A clear cover is needed to close a polystyrene cell culture vessel for good, without adhesive, and to carry the next vessel in a stack. The vessel's flat flange has an outline 126 mm wide for 144 mm, narrowing to 30 mm over a further 25 mm, with 7.5 mm corners; a groove 1.6 mm wide and 0.8 mm deep runs all round it, centred 1.35 mm inside the outline, and the upper vessel's foot stands 3.1 mm inside the same outline at sides, shoulders and rear. It carries 7 N from the stack, 20 N from a thumb at mid-span and at times 0.06 bar from inside, at up to 37 °C, and 2,000,000 are made a year.

The cover must weld to polystyrene and be seen through, so it is the same clear medical grade, injection moulded in a two-plate tool with its gate in the edge.

The plate is an even 2 mm, which helps it stay flat. Over the 120 mm span, 20 N at the middle bows it by 0.8 mm with clamped edges and 1.7 mm with free ones. It lies 0.2 mm inside the flange's outline, so it does not overhang.

A rim 1.5 mm high keeps the upper vessel from sliding. Its inner face leans 15° to lead the foot in and leaves 0.5 mm a side at the bottom.

Directly beneath the rim, where the ultrasonic horn presses, hangs a tongue 1.4 mm wide and 0.75 mm deep. It centres the cover with 0.1 mm a side. The 60° tip below it is 0.45 mm high: 0.4 mm of that melts before the plate lands on the flange.

The model, in FreeCAD:

```python
"""Top, placed as on the vessel: z = 0 under the vessel's foot, the flange's face at SEAM_Z; x = 0 where the shoulders meet the sides, the rear toward +x."""

from math import radians, tan

import FreeCAD as App
import Part
from FreeCAD import Vector

WIDTH, HEIGHT = 126, 49
FRONT_X, REAR_X = -25, 144
FRONT_WIDTH = 30
CORNER_R = 7.5
WALL = 1.6
PANEL = 2  # plate
WALL_DRAFT = 2.5
EDGE_DRAFT = 5  # tongue, to match the groove
ROOT_R = 0.4
FLANGE_OUT = 1.1
PLATE_IN = 0.2
RIM_H, RIM_W, RIM_LEAD = 1.5, 2, 15
TONGUE_W, TONGUE_H = 1.4, 0.75  # it pilots the top; the melt rises beside it and stays in the groove
DIRECTOR_W, DIRECTOR_H, DIRECTOR_ANGLE = 0.6, 0.45, 60
SEAM_Z = HEIGHT - RIM_H - PANEL
SEAM_IN = (FLANGE_OUT + WALL) / 2


def lean(length, angle):
    return length * tan(radians(angle))


def outline(inset, z):
    """The flask's plan at height z, set in by inset."""
    half = [(FRONT_X, FRONT_WIDTH / 2), (0, WIDTH / 2), (REAR_X, WIDTH / 2)]
    corners = [Vector(x, -y, z) for x, y in half] + [Vector(x, y, z) for x, y in reversed(half)]
    up = Vector(0, 0, 1)
    radius = CORNER_R - inset
    arcs = []
    for i, corner in enumerate(corners):
        before = (corner - corners[i - 1]).normalize()
        after = (corners[(i + 1) % len(corners)] - corner).normalize()
        centre = corner + (after - before) * (CORNER_R / before.cross(after).Length)
        out_1, out_2 = before.cross(up), after.cross(up)
        middle = (out_1 + out_2).normalize()
        arcs.append([centre + out * radius for out in (out_1, middle, out_2)])

    edges = []
    for i, arc in enumerate(arcs):
        following = arcs[(i + 1) % len(arcs)]
        edges.append(Part.Arc(*arc).toShape())
        edges.append(Part.LineSegment(arc[2], following[0]).toShape())
    return Part.Wire(edges)


def prism(inset, z_from, z_to, draft=WALL_DRAFT):
    """The outline, set in by inset at z_from, and narrowing toward z_to."""
    end_inset = inset + lean(abs(z_to - z_from), draft)
    return Part.makeLoft([outline(inset, z_from), outline(end_inset, z_to)], True, True)


def ridge(width, z, height, draft):
    """A drafted ring along the seam, hanging from z."""
    tip = width - 2 * lean(height, draft)
    outer = prism(SEAM_IN - width / 2, z, z - height, draft)
    return outer.cut(prism(SEAM_IN + tip / 2, z - height, z, draft))


# Plate and stacking rim
plate = prism(PLATE_IN, SEAM_Z, HEIGHT)
well = prism(PLATE_IN + RIM_W, HEIGHT, HEIGHT - RIM_H, RIM_LEAD)
root = [e for e in well.Edges if e.CenterOfMass.z < HEIGHT - RIM_H + 0.01]
well = well.makeFillet(ROOT_R, root)
top = plate.cut(well)

# Tongue and energy director, under the rim on which the horn bears
top = top.fuse(ridge(TONGUE_W, SEAM_Z, TONGUE_H, EDGE_DRAFT))
top = top.fuse(ridge(DIRECTOR_W, SEAM_Z - TONGUE_H, DIRECTOR_H, DIRECTOR_ANGLE / 2))

result = top.removeSplitter()
Part.show(result)
```
